Each hollow robot forearm has two hand openings, and this part closes one of them while letting a bundle of four cables and hoses through its middle. The opening is about 114 × 58 mm with 19 mm corners, centred in a flat milled pad of about 159 × 103 mm on cast aluminium that can be tapped 12 mm deep; the bundle's split gland has an M32 × 1.5 thread 14 mm long, a hexagonal shoulder 42 mm across flats and a 4 mm lock nut. There is no load but the pull of the moving cables, the joint must keep out dust and splashes to IP54, and 400 are wanted a year.

A flat plate is enough, since the pad is flat and the gland brings its own thread and nut. Laser-cut DC01 sheet needs no tooling at this number. At 3 mm it stays flat between its screws and leaves ample thread for the nut.

The outline of 156 × 100 overlaps the opening by about 21 mm on every side and stays inside the pad. Four 6.6 mm holes for M6 screws, at ±68 and ±40, sit in the middle of that rim, about 11 mm from the opening's line and 10 from the edge, so liquid gasket can seal on both sides of them.

The central hole is 32.5 mm, half a millimetre over the gland's thread, and the gland's shoulder covers it. Corners of 11 mm follow the pad. Tumbling takes off the burrs where hands reach in, and paint protects the steel.

The model, in CadQuery:

```python
"""Forearm cover."""

import cadquery as cq

SHEET = 3
FITTING_PLAY = 0.5
FORE_GLAND = 32
FORE_COVER = (156, 100, 11)
FORE_COVER_SCREWS = [(x, z) for x in (-68, 68) for z in (-40, 40)]

CLEAR = {3: 3.4, 4: 4.5, 5: 5.5, 6: 6.6, 8: 9, 10: 11, 12: 13.5, 16: 17.5, 20: 22}


def make_forearm_cover():
    length, width, corner = FORE_COVER
    return (
        cq.Workplane("XY")
        .box(length, width, SHEET, centered=(True, True, False))
        .edges("|Z")
        .fillet(corner)
        .faces(">Z")
        .workplane(origin=(0, 0, SHEET))
        .pushPoints(FORE_COVER_SCREWS)
        .hole(CLEAR[6])
        .faces(">Z")
        .workplane(origin=(0, 0, SHEET))
        .hole(FORE_GLAND + FITTING_PLAY)
    )


result = make_forearm_cover()
```
